Rain runs down the mast cover of a patrol robot and must not enter where the cover meets the painted aluminium body. This part guards the front half of that joint, and holds the cover's removable front. The opening's corners lie 106 mm each side of centre, 27 mm ahead of the robot's middle and 726 mm above the ground, then 165 mm each side, 70 mm behind the middle and 728 mm up. From these lines the cover's front leans 8.5 degrees forward and its sides 7.3 degrees inward, and its lower edge stops 2 mm above the body. Four M4 screws come through it: two in front, 59 mm each side and 18 mm above the opening's edge, and one at the middle of each side, 12 mm up. A sponge cord, 3 mm thick, lies on the part's top edge. The cover comes off at every service, and 100 sets are built a year.

A flat seal at the joint would sit in the water's path. An upstand inside the cover works like roof flashing: the cover laps 25 mm over a 27 mm wall, and water would have to climb it.

One strip of 2 mm 5052, laser-cut and folded twice, follows the front and both slanting sides. With one piece there is no seam at the two front corners. It has the body's alloy, so it is welded to the body all round and painted with it. Each face leans with the cover's skin, so the skin lies flat against it where the screws pull.

The sheet is too thin for a thread that is used at every service, so four 5.4 mm holes take pressed-in M4 nuts. All of them sit below the top edge, where the sponge cord closes what the lap lets through, so the cord doesn't guard the holes themselves. The nuts are open behind, and water in the lap could creep along a thread into the mast: the screws are set in medium threadlocker, fresh at every service, which fills the thread.

The model, in build123d:

```python
"""Front collar."""

from math import radians, tan
from build123d import *

X, Y, Z = Vector(1, 0, 0), Vector(0, 1, 0), Vector(0, 0, 1)
ON_FLOOR = (Align.CENTER, Align.CENTER, Align.MIN)


def through(a, b, c):
    """The plane through three corners."""
    return Plane(origin=a, z_dir=(b - a).cross(c - a))


def on(plane, x=None, y=None, z=None):
    """The point of a plane that has the two coordinates given."""
    free = X if x is None else Y if y is None else Z
    p = Vector(x or 0, y or 0, z or 0)
    return p + free * ((plane.origin - p).dot(plane.z_dir) / free.dot(plane.z_dir))


def crease(first, second, x=None, z=None):
    """The point at this x or z on the line where two planes meet."""
    a, b = (on(first, x=x, y=y) if z is None else on(first, y=y, z=z) for y in (0, 100))
    return a + (b - a) * ((second.origin - a).dot(second.z_dir) / (b - a).dot(second.z_dir))


def toward(a, b, distance):
    return a + (b - a).normalized() * distance


def flip(p):
    """The same point on the robot's right."""
    return Vector(-p.X, p.Y, p.Z)


def across(*corners):
    """A facet that spans the centre line, from its corners on the left."""
    return [*corners, *(flip(p) for p in corners[::-1])]


def paired(*facets):
    """Facets on the left, and their twins on the right."""
    return [*facets, *([flip(p) for p in facet] for facet in facets)]


def square_to(a, b, way):
    """The part of a direction that is square to the edge a-b."""
    edge = (b - a).normalized()
    return (way - edge * way.dot(edge)).normalized()


def normal(facet):
    return sum((a.cross(b) for a, b in sides(facet)), Vector()).normalized()


def sides(facet):
    return list(zip(facet, facet[1:] + facet[:1]))


def frame(at, z, x=None):
    """A place whose z axis points along z."""
    z = Vector(z).normalized()
    x = Vector(x) if x is not None else X if abs(z.X) < 0.9 else Y
    return Plane(origin=at, x_dir=x - z * x.dot(z), z_dir=z).location


def seat(facet, along, down, out):
    """A screw's place on a facet: along its first edge and from there into the facet, here upward, with z to the side of out."""
    a, b = facet[:2]
    n = normal(facet) * (1 if normal(facet).dot(out) > 0 else -1)
    return frame(toward(a, b, along) + square_to(a, b, facet[2] - b) * down, n, b - a)


def mirrored(place):
    plane = Plane(place)
    return frame(flip(plane.origin), flip(plane.z_dir), flip(plane.x_dir))


def both(places):
    return [*places, *map(mirrored, places)]


CLINCH = {3: (4.2, 6.3, 1.5), 4: (5.4, 7.9, 2), 5: (6.4, 8.7, 2), 6: (8.7, 11, 4)}  # shank, body, height
SHELL_T = 2
SEAM = 0.1
RIDGE, SHOULDER, WAIST = Vector(165, 70, 728), Vector(266, 37, 699), Vector(298.5, -83, 449)
HAUNCH, CHEEK, NOSE = Vector(241, 426, 642), Vector(230, -467, 476), Vector(195, -497, 466)
TAIL_Y = 475
REAR_SIDE, FRONT_SIDE = through(SHOULDER, WAIST, HAUNCH), through(SHOULDER, WAIST, CHEEK)
HIP, BROW, JAW = on(REAR_SIDE, y=449, z=531), on(FRONT_SIDE, y=-273, z=657), on(FRONT_SIDE, y=-335, z=413)
REAR_SLOPE, FRONT_SLOPE = through(HAUNCH, SHOULDER, RIDGE), through(SHOULDER, BROW, RIDGE)
TAIL_TOP = on(REAR_SLOPE, x=194, y=TAIL_Y)
TAIL_LOW = on(through(HAUNCH, HIP, TAIL_TOP), y=TAIL_Y, z=533)
MAST_TOE = on(FRONT_SLOPE, x=106, y=-27)
BONNET = crease(FRONT_SLOPE, through(BROW, CHEEK, NOSE), x=73)
CHIN = on(through(CHEEK, NOSE, JAW), y=-457, z=401)
MAST_PEAK = Vector(92, 16, 993)
MAST_SIDE = through(RIDGE, MAST_TOE, MAST_PEAK)
MAST_BROW, MAST_NAPE = on(MAST_SIDE, y=-65, z=979), Vector(38, 113, 973)
REAR_DECK = through(RIDGE, TAIL_TOP, flip(TAIL_TOP))
MAST_FRONT, MAST_BACK = through(MAST_TOE, MAST_BROW, flip(MAST_BROW)), through(RIDGE, MAST_PEAK, MAST_NAPE)
MAST_HEEL = on(MAST_BACK, y=211, z=on(REAR_DECK, x=0, y=211).Z)
MAST_EDGES = [(MAST_TOE, MAST_BROW), (RIDGE, MAST_PEAK), (MAST_HEEL, MAST_NAPE)]
MAST_COLLAR_H = 28


def peg(places, d, start, end, mode=Mode.ADD):
    """A cylinder from start to end along the z axis of each place."""
    with Locations(*[(p if isinstance(p, Location) else Pos(*p)) * Pos(0, 0, min(start, end)) for p in places]):
        Cylinder(d / 2, abs(end - start), align=ON_FLOOR, mode=mode)


def bore(places, d, start=-6, end=6):
    peg(places, d, start, end, Mode.SUBTRACT)


def shared(a, b, facet):
    """The side of a facet that runs along the edge a-b."""
    edge = (b - a).normalized()
    for c, d in sides(facet):
        low, high = sorted(((c - a).dot(edge), (d - a).dot(edge)))
        if max((p - a).cross(edge).length for p in (c, d)) < 0.01 and min(high, (b - a).length) - max(low, 0) > 1:
            return c, d


def folded(facets, t, out, welded=()):
    """A sheet of thickness t, bent at an inner radius of t wherever two facets share an edge.
    The facets are one skin of it, and the first one's bare side faces out. Edges that meet a
    facet in welded stand back for a corner weld."""
    facets = [list(facets[0]) if normal(facets[0]).dot(out) > 0 else facets[0][::-1], *map(list, facets[1:])]
    for k in range(1, len(facets)):
        a, b, c, d = next((a, b, *s) for f in facets[:k] for a, b in sides(f) if (s := shared(a, b, facets[k])))
        if (b - a).dot(d - c) > 0:
            facets[k].reverse()
    solids, folds = [], {}
    for k, facet in enumerate(facets):
        n, lines, bends = normal(facet), [], []
        for a, b in sides(facet):
            outward, back = (b - a).normalized().cross(n), 0
            for j, other in enumerate([*facets, *welded]):
                if j != k and (side := shared(a, b, other)):
                    onward = normal(other).cross(side[1] - side[0]).normalized()
                    angle, convex = outward.get_angle(onward), onward.dot(n) < 0
                    if j < len(facets):
                        back = t * (1 + convex) * tan(radians(angle / 2))
                        bends.append((len(lines), j, angle, convex))
                    else:
                        back = back or t * convex * tan(radians(angle / 2)) + SEAM / 2
            lines.append((a - outward * back, (b - a).normalized(), outward))
        rim = [p + e * ((q - p).dot(o) / e.dot(o)) for (p, e, _), (q, _, o) in zip(lines[-1:] + lines, lines)]
        for i, j, angle, convex in bends:
            folds.setdefault(frozenset((k, j)), []).append((*sides(rim)[i], n, angle, convex))
        solids.append(Solid.extrude(Face(Wire.make_polygon(rim)), -n * t))
    for (a, b, n, angle, convex), (c, d, *_) in folds.values():
        edge = (b - a).normalized()
        start, end = max(0, (d - a).dot(edge)), min((b - a).length, (c - a).dot(edge))
        a, b = a + edge * start, a + edge * end
        axis = Axis(a - n * 2 * t, edge) if convex else Axis(a + n * t, -edge)
        solids.append(Solid.revolve(Face(Wire.make_polygon([a, b, b - n * t, a - n * t])), angle, axis))
    return solids[0].fuse(*solids[1:], tol=1e-5).clean() if len(solids) > 1 else solids[0]


FLANK = [[SHOULDER, BROW, CHEEK, JAW, WAIST], [HAUNCH, SHOULDER, WAIST, HIP], [TAIL_TOP, HAUNCH, HIP, TAIL_LOW], [CHEEK, NOSE, CHIN, JAW]]
SHOULDERS = [[RIDGE, MAST_TOE, BONNET, BROW, SHOULDER], [TAIL_TOP, RIDGE, SHOULDER, HAUNCH], [BROW, BONNET, NOSE, CHEEK]]
SNOUT, TAIL = [across(BONNET, NOSE), across(NOSE, CHIN)], [across(TAIL_TOP, TAIL_LOW)]
SHELL = [*FLANK, *SHOULDERS, *SNOUT, *TAIL, *([flip(p) for p in f] for f in FLANK + SHOULDERS)]
COLLAR_TOE, COLLAR_SIDE, COLLAR_HEEL = (toward(*edge, MAST_COLLAR_H) for edge in MAST_EDGES)
COLLAR_FORE = [across(COLLAR_TOE, MAST_TOE), *paired([RIDGE, MAST_TOE, COLLAR_TOE, COLLAR_SIDE])]
COLLAR_AFT = [across(COLLAR_HEEL, MAST_HEEL), *paired([RIDGE, MAST_HEEL, COLLAR_HEEL, COLLAR_SIDE])]
MAST_FRONT_SCREWS = both([seat(COLLAR_FORE[1], 57, 12, X), frame(on(MAST_FRONT, x=59, z=MAST_TOE.Z + 18), normal(COLLAR_FORE[0]) * -1)])

with BuildPart() as p:
    add(folded(COLLAR_FORE, SHELL_T, -Y, [*COLLAR_AFT, *SHELL]))
    bore(MAST_FRONT_SCREWS, CLINCH[4][0])

result = p.part
```
